Both ends of a carrier robot's welded frame overhang their last cross web, and casters or a battery load them. Each overhang needs two stiffeners.

Distances run outward from that cross web, and sideways from the centreline. The floor plate's top and the deck's underside are 67.2 mm apart; the floor is 4.76 mm thick and the deck 7.94 mm. A battery fills the space out to 113 mm from the centreline. Beyond you a caster swivels, its axis at 190 mm and its sweep 66 mm in radius. Its mounting plate under the front deck ends 118 mm out.

In the worst stop a caster pushes up with 3.8 kN, at most 94 mm out. One shape should serve all four places, so that is 1,200 a year.

There are only 11 mm between the battery and the sweeping caster, so a flat plate on edge is the obvious stiffener. I use laser-cut S235, 6.35 mm thick, with its inner face 114 mm from the centreline. That leaves 1 mm to the battery and about 4 mm to the caster.

Standing the full 67.2 mm between floor and deck, it has a section modulus of 4,785 mm³. The worst load gives 3,800 × 94 = 357 N m at the root, or 75 MPa even if floor and deck did nothing. A 3 mm plate would reach about 158 MPa right beside a weld, where I want to stay under 100.

It is 140 mm long, 22 mm past the caster's plate, so it stiffens the deck along the whole mounting. Two tabs on each long edge locate it in slots for welding. There are no holes, and either face can go outward.

The part in CadQuery (millimetres):

```python
"""Nose web, drawn lying flat: x runs outward from the cross web, y is the height above the ground, and z the thickness."""

import cadquery as cq

FLOOR_T = 4.76
FRAME_T = 6.35
DECK_T = 7.94
FLOOR_Z, DECK_Z = 28, 100
NOSE_L = 140  # a nose web's length
TAB = 24
FLOOR_TOP = FLOOR_Z + FLOOR_T
DECK_TOP = DECK_Z + DECK_T

tabs = (23, 120)

plate = (
    cq.Workplane("XY", origin=(0, FLOOR_TOP, 0))
    .box(NOSE_L, DECK_Z - FLOOR_TOP, FRAME_T, centered=False)
)
tab_strips = (
    cq.Workplane("XY")
    .pushPoints([(u, FLOOR_Z + 0.5) for u in tabs])
    .box(TAB, DECK_TOP - FLOOR_Z - 1, FRAME_T, centered=(True, False, False))
)

result = plate.union(tab_strips)
```
